We need the board that a hand-cranked table-top machine is built on. Datum: middle of its top face, x along the track, y to the rear, in mm.

- Rail supports have their outer faces at x −418 and 414 and are up to 160 wide; the rails end at x 428. Bracket screws: (−395, ±28), (391, 44).
- Portal, 65 × 272, centred on (100, −25). Screws: (100, −147), (100, 97).
- Tower, 90 × 90, centred on (11, 160). Screws: ±25 from its centre.
- Box, 90 × 95, centred on (−180, 189.5). Screws: (−165, 164.5), (−165, 211.5); its brackets: (−268, 192), (−92, 192).

Bracket screws are 3.5 mm and the others 3 mm wood screws; all reach up to 8 mm down. The crank handle can be pressed down with 10 N at y −528. The board lies loose on a table, and water-based paint drips on it. Everything else weighs 2 kg; the whole may weigh 7 kg. One a year.

The board has to take thirteen screws, keep the machine from tipping and stay under 5 kg. I use MDF, 870 × 500 × 10 mm: 4.35 litres at 0.75 kg each is 3.3 kg. At 18 mm it would weigh 5.9 kg.

The 10 mm also suits the screws, whose points stop at least 2 mm above the table. The length covers the rail ends with 7 mm to spare, and the rear edge lies 13 mm behind the box.

The front edge at y −250 settles tipping. The handle load turns the machine with 10 × 0.278 = 2.8 N m, and the board's own weight holds it with 3.3 × 9.81 × 0.25 = 8 N m.

It is a plain rectangle, so a panel saw cuts it. The pilots, five of 2.5 mm and eight of 2.1 mm, are drilled through from a template, which places all the housings at once. Varnish keeps wet paint from swelling the MDF.

CAD program (CadQuery, mm):

```python
"""Base. The origin is the middle of the underside, so the brief's datum, the top face, lies at z = 10."""

import cadquery as cq

BASE_L, BASE_W, BASE_T = 870, 500, 10
LEFT_X, RIGHT_X = -412, 408  # inner faces of the rail supports
BRACKET_HOLE_AT = 17
LEFT_BRACKETS = [-28, 28]
RIGHT_BRACKETS = [44]
PORTAL_X, PORTAL_FRONT = 100, -161
PORTAL_D = 272
PORTAL_Y = PORTAL_FRONT + PORTAL_D / 2
PORTAL_SCREWS = [(0, -122), (0, 122)]
TOWER_X = 11
TOWER_FRONT = 115
TOWER_W = 90
TOWER_Y = TOWER_FRONT + TOWER_W / 2
TOWER_SCREWS = [(x, y) for x in (-25, 25) for y in (-25, 25)]
BOX_X = -180
BOX_FRONT = 142
BOX_D = 95
BOX_Y = BOX_FRONT + BOX_D / 2
BOX_SCREWS = [(15, -25), (15, 22)]
LEVER_Y = 192
LEVER_BRACKET_X = 71
BRACKET_SCREWS = [
    *((LEFT_X + BRACKET_HOLE_AT, y) for y in LEFT_BRACKETS), *((RIGHT_X - BRACKET_HOLE_AT, y) for y in RIGHT_BRACKETS),
    *((BOX_X + side * (LEVER_BRACKET_X + BRACKET_HOLE_AT), LEVER_Y) for side in (-1, 1)),
]
FLOOR_SCREWS = [(x0 + x, y0 + y) for x0, y0, spots in ((PORTAL_X, PORTAL_Y, PORTAL_SCREWS), (TOWER_X, TOWER_Y, TOWER_SCREWS), (BOX_X, BOX_Y, BOX_SCREWS)) for x, y in spots]
FLOOR_SCREW = (3, 12, 2.1)
BRACKET_SCREW = (3.5, 10, 2.5)

result = (
    cq.Workplane("XY")
    .box(BASE_L, BASE_W, BASE_T, centered=(True, True, False))
    .faces(">Z").workplane(origin=(0, 0, BASE_T))
    .pushPoints(BRACKET_SCREWS).hole(BRACKET_SCREW[2])
    .faces(">Z").workplane(origin=(0, 0, BASE_T))
    .pushPoints(FLOOR_SCREWS).hole(FLOOR_SCREW[2])
)
```
